The touch panel of a pool robot sits on its deck and works through a window that also keeps water off the electronics. Yearly need: 30,000.

Datum: deck surface z = 0, panel centre x = y = 0, y rearward.

- The deck is 3 mm thick, with an opening of 170.4 × 20.4 mm. Ahead of y = -6 it curves down, and lies 0.3 mm lower at y = -13.
- On the deck, a handle opening ends at y = -19 and a removable hood begins at y = 14.
- Carry a circuit board of 165.6 × 15.6 × 1.6 mm, upper face at z = -2. It is put in from below and then covered with resin to z = -9.6.
- Four touch keys at x = ±37 and ±52, y = 1, have conductive pads 10 mm across that are 2 mm high when squeezed. They must touch the window's underside.
- Indicator lights show through, but the board should not.
- 25 kPa of water, chlorine, sun and fingers.

Lights must show while the board stays hidden, so the material is smoked polycarbonate, injection moulded in a polished cavity.

The piece is a plate with a cup under it. The plate is 2.2 mm thick and up to 225 mm wide. It overlaps the deck opening all round, which gives a land for a waterproof bond. The plate's underside is flat, so along the front the adhesive must fill a gap that grows to 0.3 mm at the edge. It runs from y = -13 to 12, clear of handle and hood.

The cup goes through the deck with about 0.2 mm of play and reaches 10 mm down, just past the resin. Inside, a ledge about 1.5 mm wide runs all round at z = -2. The board is bonded to it, which sets the height of the pads and dams the resin when it is poured from behind. Above the ledge the cavity ends at z = 0, so pads squeezed to 2 mm bear on the plate. The resin then backs the board against the water.

The model, in CadQuery:

```python
"""Control lens. The brief's datum, the panel's centre on the deck, lies here at x = 0, y = PANEL_Y, z = DECK_Z."""

import math
import cadquery as cq

DECK_Z = 162
PANEL_Y, PANEL_CUP = -150, (170, 20)
PANEL_BOARD_Z = 158.4


def panel_slot(inset=0.0):
    width, height = PANEL_CUP
    return (
        cq.Sketch()
        .rect(width - 2 * inset, height - 2 * inset)
        .vertices()
        .fillet(max(3 - inset, 0.2))
    )


def drafted(start, end, draft=1.0, inset=0.0):
    """The panel slot from start to end; it narrows toward end by the draft."""
    end_inset = inset + abs(end - start) * math.tan(math.radians(draft))
    return (
        cq.Workplane("XY", origin=(0, PANEL_Y, start))
        .placeSketch(
            panel_slot(inset),
            panel_slot(end_inset).moved(cq.Location(cq.Vector(0, 0, end - start))),
        )
        .loft(ruled=True)
    )


top = DECK_Z + 2.2
outline = (
    cq.Sketch()
    .polygon([(-108, -163), (108, -163), (112.5, -138), (-112.5, -138), (-108, -163)])
    .vertices("<Y")
    .fillet(5)
    .reset()
    .vertices(">Y")
    .fillet(1)
    .reset()
)

lens = (
    cq.Workplane("XY", origin=(0, 0, DECK_Z))
    .placeSketch(outline)
    .extrude(top - DECK_Z, taper=3)
    .union(drafted(DECK_Z, 152))
    .cut(drafted(152, PANEL_BOARD_Z + 1.6, inset=1.7))
    .cut(drafted(PANEL_BOARD_Z + 1.6, DECK_Z, inset=3.4))  # leaves a ledge all round; the board is bonded to it and dams the resin
)

result = lens
```
